- Guards the front air inlet of a drone's body. Cooling air for the electronics comes in here; gravel, leaves and anything over 6 mm must stay out.
- It lies in a recess 16 mm deep in the nose. The recess is a flattened hexagon with rounded corners, about 247 mm wide at the height of the screws and 62 mm high, from 38 mm below the datum to 24 mm above it, cut straight along the top.
- Datum: the recess floor, on the centreline, at the height of the screws.
- Behind the floor an air way 170 mm wide and 44 mm high opens, centred 4 mm below the datum.
- Two pilot holes for 4.2 mm screws stand at ±108 mm.
- It must not stand proud of the nose.
- Airflow at 75 km/h, rain, sun.
- 24 a year.

Fine bars in a deep frame, two dozen times a year, suit sintering: nylon powder holds up the bars as they are built, and no tool is needed. PA12 is dyed black right through the surface, so small chips hardly show.

The frame follows the recess with 0.3 mm of play. It is 13 mm thick and so sits 3 mm back from the nose's face, safe from knocks.

Three windows of 52 × 40 mm lie over the air way, with 4 mm posts between them. Upright bars 2 mm wide at a pitch of 7 mm leave gaps of 5 mm, under the 6 mm asked for. They are 5 mm deep, for stiffness against the wind, and stand at the back, 8 mm behind the frame's front.

The free area is 3 × (52 - 7 × 2) × 40 = 4,560 mm². The solid ends outside the windows carry the two screws, in 4.8 mm holes. The screws' heads are 3.4 mm high, and on the frame's plain front they would stand 0.4 mm proud of the nose. So each hole has a counterbore at the front, 9 mm across and 1 mm deep, and the heads lie 0.6 mm behind the nose's face.

The part in FreeCAD (millimetres):

```python
"""Mouth grille. The brief's datum lies at (0, -1134, 1106); x runs across, y aft and z up."""

import math
import FreeCAD as App
import Part
from FreeCAD import Vector

MOUTH = ([(-1150, (85, 1141), (138, 1106), (72, 1064)), (-1075, (90, 1143), (141, 1106), (78, 1058))], (0, 0),
         ((0.45, 0.45), (0.5, 0.35), (0.35, 0.55), (0.45, 0.45)))


def corners_at(rows, blend, y):
    """A section's corners all round: straight from row to row, eased where a row makes a crease."""
    def straight(k, at):
        a, b = rows[k], rows[k + 1]
        return [Vector(p[0], a[0], p[1]) + Vector(q[0] - p[0], b[0] - a[0], q[1] - p[1]) * ((at - a[0]) / (b[0] - a[0])) for p, q in zip(a[1:], b[1:])]

    half = straight(min(max(sum(r[0] <= y for r in rows) - 1, 0), len(rows) - 2), y)
    for k, reach in enumerate(blend):
        if abs(y - rows[k][0]) < reach:
            t = (y - rows[k][0] + reach) / (2 * reach)
            half = [p * (1 - t) ** 2 + q * (2 * t * (1 - t)) + r * (t * t)
                    for p, q, r in zip(straight(k - 1, rows[k][0] - reach), straight(k, rows[k][0]), straight(k, rows[k][0] + reach))]
    return half + [Vector(-p.x, p.y, p.z) for p in reversed(half)]


def rounds_at(rows, blend, ease, y, wall):
    """Five points on each rounded corner of a section, moved in by wall, square to the surface."""
    def arcs(at):
        c = corners_at(rows, blend, at)
        back = [e[1] for e in ease[:-1]] + [e[0] for e in ease[:0:-1]]
        out = []
        for k, q in enumerate(c):
            p, r = q + (c[k - 1] - q) * back[k], q + (c[(k + 1) % len(c)] - q) * back[-1 - k]
            out.append([(p * (1 - t) ** 2 + q * (2 * t * (1 - t)) + r * (t * t), (q - p) * (1 - t) + (r - q) * t) for t in (0.0, 0.25, 0.5, 0.75, 1.0)])
        return out

    def moved(here, next_to):
        outward = Vector(-here[1].z, 0, here[1].x)
        outward.normalize()
        return here[0] - outward * (wall * math.hypot(1, (next_to[0] - here[0]).dot(outward) / 0.01))

    return [[moved(a, b) for a, b in zip(*pair)] for pair in zip(arcs(y), arcs(y + 0.01))]


def section_at(rows, blend, ease, y, wall):
    rounds = rounds_at(rows, blend, ease, y, wall)
    edges = []
    for k, points in enumerate(rounds):
        curve = Part.BSplineCurve()
        curve.interpolate(Points=points, Parameters=[0.0, 1.0, 2.0, 3.0, 4.0])
        edges += [Part.LineSegment(rounds[k - 1][-1], points[0]).toShape(), curve.toShape()]
    return Part.Wire(edges)


def slab(x0, x1, y0, y1, z0, z1):
    return Part.makeBox(x1 - x0, y1 - y0, z1 - z0, Vector(x0, y0, z0))


def outline(rows, blend, ease, y, wall, length):
    """A section, drawn straight aft."""
    return Part.Face(section_at(rows, blend, ease, y, wall)).extrude(Vector(0, length, 0))


def drill(shape, places, d, depth):
    """A hole that goes straight aft from each place."""
    return shape.cut([Part.makeCylinder(d / 2, depth, at, Vector(0, 1, 0)) for at in places])


MOUTH_DEPTH = 16
MOUTH_SCREWS = [Vector(x, MOUTH[0][0][0] + 3, 1106) for x in (-108, 108)]

y = MOUTH[0][0][0] + MOUTH_DEPTH
grille = outline(*MOUTH, MOUTH[0][0][0], 4.3, MOUTH_DEPTH - 3).translated(Vector(0, 3, 0))
grille = grille.common(slab(-200, 200, -1200, -1000, 1000, 1129.7))
grille = grille.cut([slab(x - 26, x + 26, y - MOUTH_DEPTH, y + MOUTH_DEPTH, 1102 - 20, 1102 + 20) for x in (-56, 0, 56)])
grille = grille.fuse([slab(7 * i - 1, 7 * i + 1, y - 5, y, 1102 - 21, 1102 + 21) for i in range(-11, 12)]).removeSplitter()
grille = drill(grille, MOUTH_SCREWS, 4.8, MOUTH_DEPTH)
grille = drill(grille, MOUTH_SCREWS, 9, 1)          # keeps the screws' heads behind the nose's face

result = grille.removeSplitter()
Part.show(result)
```
